A vacuum tube of 3 mm and a sensor lead of 2.5 mm pass up through the hollow steel pivot of a robot's elbow, which swings through 330° in clean air, and must not chafe on its edges. The pivot's bore is 10.5 mm, and the lines enter it from the side by a notch whose upper edge lies 48 mm below the top. A pulley with a 14 mm bore surrounds the pivot's top and stands 2 mm above it. What lines this way must stay put without screws; 200 a year.

Two edges threaten the lines: the notch's at the bottom and the pulley's at the top. One acetal sleeve covers both. It slides well on the lines' jackets, and is simply turned and drilled from rod.

The sleeve reaches 48.3 mm down, 0.3 mm past the notch's edge, so the lines bend round plastic. At the top, a collar of 13.6 mm fits inside the pulley's bore, rests on the pivot and rises 2.2 mm, just above the pulley. Its mouth has a 1.5 mm chamfer.

The 8.5 mm bore leaves the two lines, 5.5 mm side by side, free to twist as the joint swings.

Only the upper 8 mm grips, at 10.58 mm in the 10.5 mm bore. Below that the sleeve is 10.4 mm, so it drops in by hand and is pressed only at the end, and its thin wall isn't squeezed along its whole length.

CAD program (CadQuery, mm):

```python
"""Elbow liner."""

import cadquery as cq

EDGE = 0.3
LEAD_IN = 0.5
PRESS = 0.08
FORE_TRACK = (606.7, 619)
UPPER_Z = 561
FLOOR_T = 3
FOOT_H = 6
POST_BORE = 10.5
LINER_BORE, LINER_COLLAR_D, LINER_GRIP = 8.5, 13.6, 8
POST_TOP = 617

length = POST_TOP - UPPER_Z - FLOOR_T - FOOT_H + 1.3
collar = FORE_TRACK[1] + 0.2 - POST_TOP

tight, slim = POST_BORE + PRESS, POST_BORE - 0.1

tube = (
    cq.Workplane("XZ")
    .polyline([
        (LINER_BORE / 2, -length + LEAD_IN),
        (LINER_BORE / 2 + LEAD_IN, -length),
        (slim / 2 - 0.2, -length),
        (slim / 2, -length + 0.2),
        (slim / 2, -LINER_GRIP - 1),
        (tight / 2, -LINER_GRIP),
        (tight / 2, 0),
        (LINER_COLLAR_D / 2, 0),
        (LINER_COLLAR_D / 2, collar - EDGE),
        (LINER_COLLAR_D / 2 - EDGE, collar),
        (LINER_BORE / 2 + 1.5, collar),
        (LINER_BORE / 2, collar - 1.5),
    ])
    .close()
    .revolve(360, (0, 0, 0), (0, 1, 0))
)

result = tube
```
